A vertical steel tube turns with the robot's column, 170° each way, and carries the cables down into the base. This part sits on the tube's lower end and makes the cable coil there turn with it.

The tube's end is 43 mm in diameter and 8 mm long, below a 45 mm shoulder. Halfway up that length it has a small flat seat, 4 mm wide and 0.8 deep, for an M4 set screw. A sheet bracket hangs from your part's underside on two M5 screws. They lie on a line 30 mm from the tube's axis, 14 mm apart, in a direction 90° anticlockwise from the seat, seen from above. The bracket's foot is 26 mm wide.

Count on 50 N from the cables, 55 mm off the axis. The fixed deck is 12 mm above the tube's lower end. It is fitted from below, once the column is on. One per robot, 600 robots a year.

The tube's end is 8 mm long, so 8 mm plate fills it exactly, rests against the shoulder and stays 4 mm below the deck. I cut the outline from 6061 aluminium by laser, then bore the 43 mm seat and tap the holes.

The cables turn the part with 50 × 0.055 = 2.75 N m. At the set screw's seat, about 20.7 mm from the axis, that is 133 N, an easy load for an M4 that sits in a recess and can't creep round. The screw enters through the edge of the plate. The hub is 62 mm wide there, which gives it 9.5 mm of metal, nearly all of it thread.

On the bracket's side the plate reaches out to 41 mm and is 28 wide, so it backs the bracket's foot. The M5 threads go right through and leave 6.8 mm of wall to the bore.

CAD program (CadQuery, mm):

```python
"""Loop arm."""

import cadquery as cq

LEAD_IN = 0.6
TIE_HOLES = 14
TIE_W = 26
TIE_FOOT = 13
TUBE_END_D = 43
LOOP_ARM_T = 8
LOOP_HUB_R = 31
LOOP_R = 43

LOOP_OUTLINE = [
    (x, s * y, r)
    for s in (1, -1)
    for x, y, r in [(LOOP_R - 2, TIE_W / 2 + 1, 4), (14, LOOP_HUB_R, 20), (-LOOP_HUB_R, LOOP_HUB_R, 26)][::s]
]

piece = cq.Workplane("XY").polyline([c[:2] for c in LOOP_OUTLINE]).close().extrude(LOOP_ARM_T)
for x, y, radius in LOOP_OUTLINE:
    corner = cq.selectors.NearestToPointSelector((x, y, LOOP_ARM_T / 2))
    piece = piece.edges("|Z").edges(corner).fillet(radius)

# tube seat, with its lead-in
piece = piece.faces(">Z").workplane(origin=(0, 0, 0)).hole(TUBE_END_D)
piece = piece.faces(">Z").edges("%CIRCLE").filter(lambda e: e.IsClosed()).chamfer(LEAD_IN)

# bracket threads
piece = (
    piece.faces(">Z")
    .workplane(origin=(0, 0, 0))
    .pushPoints([(LOOP_R - TIE_FOOT, s * TIE_HOLES / 2) for s in (-1, 1)])
    .hole(5)
)

# set screw thread
set_hole = (
    cq.Workplane("XZ", origin=(0, -LOOP_HUB_R, LOOP_ARM_T / 2))
    .circle(4 / 2)
    .extrude(-(LOOP_HUB_R - TUBE_END_D / 2 + 0.5))
)

result = piece.cut(set_hole)
```
